Needed: the shaft that joins a drone's rotor and magnet bell to the motor's bearings. Heights are from the motor's mounting face.

- Bearings: two with 17 mm bores, at 10 to 22 and 50 to 62 mm, with a spacer between their inner rings.
- Below 10 mm there is room for an M16 × 1.5 nut, 8 mm high.
- Bell cap: 74 to 79 mm, with a 20 mm bore.
- Rotor hub: 79 to 107.2 mm, also with a 20 mm bore. A clamp plate on it has a 20 mm recess 2.6 mm deep.
- Four M6 screws at (±15, ±10.5) mm hold clamp, hub and cap from above.
- The bell's magnets overlap the stator by 34 mm and pull hard sideways while the bell is fitted.
- 2,400 rpm; 500 N of thrust either way.
- 480 a year, outdoors.

The difficult moment is fitting the bell: unguided magnets would snap against the stator. I therefore make the pilot above the flange 35.5 mm long. The cap's bore finds its tip 1.5 mm before the magnets reach the stator, since they overlap by only 34 mm. That isn't enough: the pilot's 1 mm taper and the cap's 0.5 mm chamfer use it up, so on the pilot alone the bell can still tilt as the magnets arrive, strike the stator and trap a finger. A longer pilot would hit the clamp plate, whose recess leaves only 0.3 mm above it. The bell therefore goes on and comes off over a removable brass guide, 19.96 mm in diameter, that stands in the pilot's bore and carries the pilot on for another 30 mm. The cap finds the guide 31.5 mm before the magnets reach the stator. When they do, at least 3.5 mm of its bore is held: 0.04 mm of play swings the magnets' lower ends, 53 mm below, by 0.6 mm, and the guide's own play adds less than 0.1 mm, which stays within the 0.8 mm gap to the stator. The guide's shank is 13.97 mm in diameter and 30 mm long, with an O-ring that holds it in motors that face down. A 3 mm hole right through the guide, along its axis, lets out the air that the O-ring would trap in the bore, which would push the guide up off the pilot's tip. The magnets still pull the bell home hard, so hands hold it by its outside, with no finger under its open edge. The same 20 mm pilot centres cap, hub and clamp plate, and its 14 mm bore, reamed for the guide, lightens it.

The flange is 48 mm in diameter and 10 mm thick, with four M6 threads. Motor torque passes from the cap straight into the hub clamped above it, so the shaft mainly carries thrust and bending.

Below the flange, a 22 mm shoulder at 62 mm stops the upper bearing. The nut clamps both inner rings and the spacer against it. The journal is ground to 17.01 mm for a light press fit, and a relief above the M16 thread lets the threading tool run out. The grinding wheel needs room at the other end, where a sharp corner between journal and 22 mm shoulder can't be ground and invites a fatigue crack. The journal therefore ends in an undercut, 2 mm wide and 0.3 mm deep, with a 0.4 mm radius that the bearing's 0.6 mm corner clears. 42CrMo4 suits the thread and the alternating bending; the blank is turned. Bare, it would rust outdoors, so the finished shaft is blackened and oiled. This leaves the journal at its ground size, but the oil is cleaned off the threads before thread locker goes on.

CAD program (FreeCAD, mm):

```python
"""Motor shaft."""

import math
import FreeCAD as App
import Part
from FreeCAD import Vector

SIDES = (1, -1)
LEAD_IN = 0.5
MOTOR_H = 79
BEARING_ID = 17
BEARING_W = 12
BEARING_ZS = (10, 50)
CAP_T = 5
SHAFT_FLANGE_D, SHAFT_FLANGE_T, PILOT_D, PILOT_BORE, HUB_SCREW, SHAFT_ENDS = 48, 10, 20, 14, (15, 10.5), (1, 109.5)  # the pilot's tip enters the bell's cap only 1.5 mm before the magnets reach the stator, so the bell is fitted over a guide in the pilot's bore
JOURNAL_D = BEARING_ID + 0.01
UNDERCUT_W, UNDERCUT_DEPTH, UNDERCUT_R = 2, 0.3, 0.4  # room for the grinding wheel at the upper bearing's shoulder


def tan(degrees):
    return math.tan(math.radians(degrees))


HUB_SCREWS = [(a * HUB_SCREW[0], b * HUB_SCREW[1]) for a in SIDES for b in SIDES]


def half_section(*points):
    """Radius and height, to be revolved about Z."""
    corners = [Vector(x, 0, z) for x, z in points]
    return Part.Face(Part.makePolygon(corners + corners[:1]))


top, under, r, c = BEARING_ZS[1] + BEARING_W, MOTOR_H - CAP_T, JOURNAL_D / 2, LEAD_IN
flange, pilot, low, (foot, head) = SHAFT_FLANGE_D / 2, PILOT_D / 2 - 0.02, BEARING_ZS[0], SHAFT_ENDS
# M16 x 1.5 at the foot
section = half_section((0, foot), (7, foot), (8, foot + 1), (8, low - 2.5), (6.9, low - 2.5), (6.9, low + 0.5), (8, low + 0.5), (r, low + 0.5 + c), (r, top - UNDERCUT_W), (r - UNDERCUT_DEPTH, top - UNDERCUT_W / 2), (r - UNDERCUT_DEPTH, top), (11, top), (11, under - SHAFT_FLANGE_T), (flange - c, under - SHAFT_FLANGE_T),
                       (flange, under - SHAFT_FLANGE_T + c), (flange, under), (pilot, under), (pilot, head - 2 * c), (pilot - 2 * c, head), (PILOT_BORE / 2, head), (PILOT_BORE / 2, under), (0, under - PILOT_BORE / 2 * tan(20)))
shaft = section.revolve(Vector(0, 0, 0), Vector(0, 0, 1), 360)
corner = [e for e in shaft.Edges if isinstance(e.Curve, Part.Circle)
          and abs(e.Curve.Radius - (r - UNDERCUT_DEPTH)) < 1e-4 and abs(e.Curve.Center.z - top) < 1e-4]
shaft = shaft.makeFillet(UNDERCUT_R, corner)
holes = [Part.makeCylinder(6 / 2, SHAFT_FLANGE_T + 2, Vector(x, y, under - SHAFT_FLANGE_T - 1)) for x, y in HUB_SCREWS]
shaft = shaft.cut(holes)

result = shaft
Part.show(result)
```
